- Joins the two plates of a small drone's body at the tail. One stands on each side, with a soft aerial mount pressed between them.
- Datum: x forward from the line where the plates stop, y up from the underside of the bottom plate.
- Bottom plate 2.5 mm thick; top plate 2 mm thick with its upper face at y 28. Both begin at x 0.2.
- M2 × 6 screws through each plate at x 3 and 8.
- The mount has two keys that pass into the bracket. The upper is four-sided, with corners at (−5.7, 24.6), (−7.2, 20), (−2.2, 22.8) and (−2.2, 27.4), rounded 1.1 mm. The lower is 2.4 mm wide with round ends about (−1.8, 5.7) and (−3.5, 8.4). Both are 0.05 mm oversize all round.
- Circuit boards begin at x 13.
- About 8 N down in a landing.
- 4,000 a year, for both sides.

I keep every feature either right through the thickness or symmetrical about its middle, so one bracket serves left and right.

It is milled from 7075-T6 flat bar, 3.5 mm thick, which leaves 0.75 mm of metal on each side of an M2 thread in the edge. The screws hold by 4 mm at the top and 3.5 mm at the bottom.

The shape is a shallow C, open to the front. Its two claws reach x 10.2, which is 2.8 mm short of the boards, and steps in them take the plates. The back is one smooth curve.

Two windows take the mount's keys, cut to the nominal key outline so that the soft keys are squeezed in. Two keys of different shape, set far apart, also stop the mount from turning. The thinnest metal round the windows is the strip between the lower window and the mouth of the C, about 0.8 mm, and I accept it because the mount beside it is soft.

CAD program (OpenSCAD, mm):

```openscad
// Tail bracket.

$fn = 96;

BOTTOM_T = 2.5;
TOP_T = 2;
BODY_H = 28;                            // over both plates
BRACKET_T = 3.5;
EDGE_BREAK = 0.3;
M2 = 2;
SCREW_INSETS = [3, 8];                  // plate screws, from each step
CROWN_R = 8.5;
HAUNCH_R = 20;
HAUNCH_Y = 17;
HAUNCH_ANGLE = 52;
CLAW_X = 10.2;
CLAW_R = 1.5;
MOUTH_HIGH = 22;
MOUTH_X = -3.5;
MOUTH_LOW = 6.4;
MOUTH_R_LOW = 8;
MOUTH_R_HIGH = 6;
KEY_UPPER = [[-5.7, 24.6], [-7.2, 20], [-2.2, 22.8], [-2.2, 27.4]];
KEY_UPPER_R = 1.1;
KEY_LOWER_ENDS = [[-1.8, 5.7], [-3.5, 8.4]];
KEY_LOWER_W = 2.4;
ARC_STEPS = 24;
eps = 0.01;

function arc(centre, r, from, to) =
    [for (i = [0:ARC_STEPS])
        let (a = from + (to - from) * i / ARC_STEPS)
        centre + r * [cos(a), sin(a)]];

// The curved back, the straight front and the mouth between the claws, all moved inwards by inset.
function tail_outline(inset = 0) =
    let (
        drop = HAUNCH_R * sin(HAUNCH_ANGLE) - inset,
        haunch_end = 180 + asin(drop / (HAUNCH_R - inset))
    )
    concat(
        arc([0, BODY_H - CROWN_R], CROWN_R - inset, 90, 180),
        arc([HAUNCH_R - CROWN_R, HAUNCH_Y], HAUNCH_R - inset, 180, haunch_end),
        [[CLAW_X - inset, HAUNCH_Y - drop]],
        arc([CLAW_X - CLAW_R, MOUTH_LOW - CLAW_R], CLAW_R - inset, 0, 90),
        arc([MOUTH_X + MOUTH_R_LOW, MOUTH_LOW + MOUTH_R_LOW], MOUTH_R_LOW + inset, 270, 180),
        arc([MOUTH_X + MOUTH_R_HIGH, MOUTH_HIGH - MOUTH_R_HIGH], MOUTH_R_HIGH + inset, 180, 90),
        arc([CLAW_X - CLAW_R, MOUTH_HIGH + CLAW_R], CLAW_R - inset, 270, 360),
        [[CLAW_X - inset, BODY_H - inset]]
    );

// The outline as a plate with chamfered edges.
module tail_plate() {
    layers = [                          // height, inset
        [0, EDGE_BREAK],
        [EDGE_BREAK, 0],
        [BRACKET_T - EDGE_BREAK, 0],
        [BRACKET_T, EDGE_BREAK]
    ];
    n = len(tail_outline());
    top = (len(layers) - 1) * n;
    polyhedron(
        points = [for (l = layers) for (p = tail_outline(l[1])) [p[0], p[1], l[0]]],
        faces = concat(
            [[for (i = [0:n - 1]) i]],
            [[for (i = [n - 1:-1:0]) top + i]],
            [for (k = [0:len(layers) - 2]) for (i = [0:n - 1])
                let (a = k * n + i, b = k * n + (i + 1) % n)
                each [[a, a + n, b + n], [a, b + n, b]]]
        ),
        convexity = 4
    );
}

// A slot with round ends about the points a and b.
module slot_between(a, b, width) {
    hull()
        for (p = [a, b])
            translate(p) circle(d = width);
}

// The two windows of a tail bracket, which the tail mount's keys fill.
module tail_keys() {
    offset(r = KEY_UPPER_R) offset(delta = -KEY_UPPER_R) polygon(KEY_UPPER);
    slot_between(KEY_LOWER_ENDS[0], KEY_LOWER_ENDS[1], KEY_LOWER_W);
}

difference() {
    tail_plate();

    translate([0, 0, -eps])
        linear_extrude(BRACKET_T + 2 * eps) tail_keys();

    // steps for the two plates
    translate([0, BODY_H - TOP_T, -eps])
        cube([BODY_H, TOP_T + eps, BRACKET_T + 2 * eps]);
    translate([0, -eps, -eps])
        cube([BODY_H, BOTTOM_T + eps, BRACKET_T + 2 * eps]);

    // tapped M2 through both claws
    for (inset = SCREW_INSETS)
        translate([inset, BODY_H / 2, BRACKET_T / 2])
            rotate([90, 0, 0])
                cylinder(d = M2, h = BODY_H + 2 * eps, center = true);
}
```
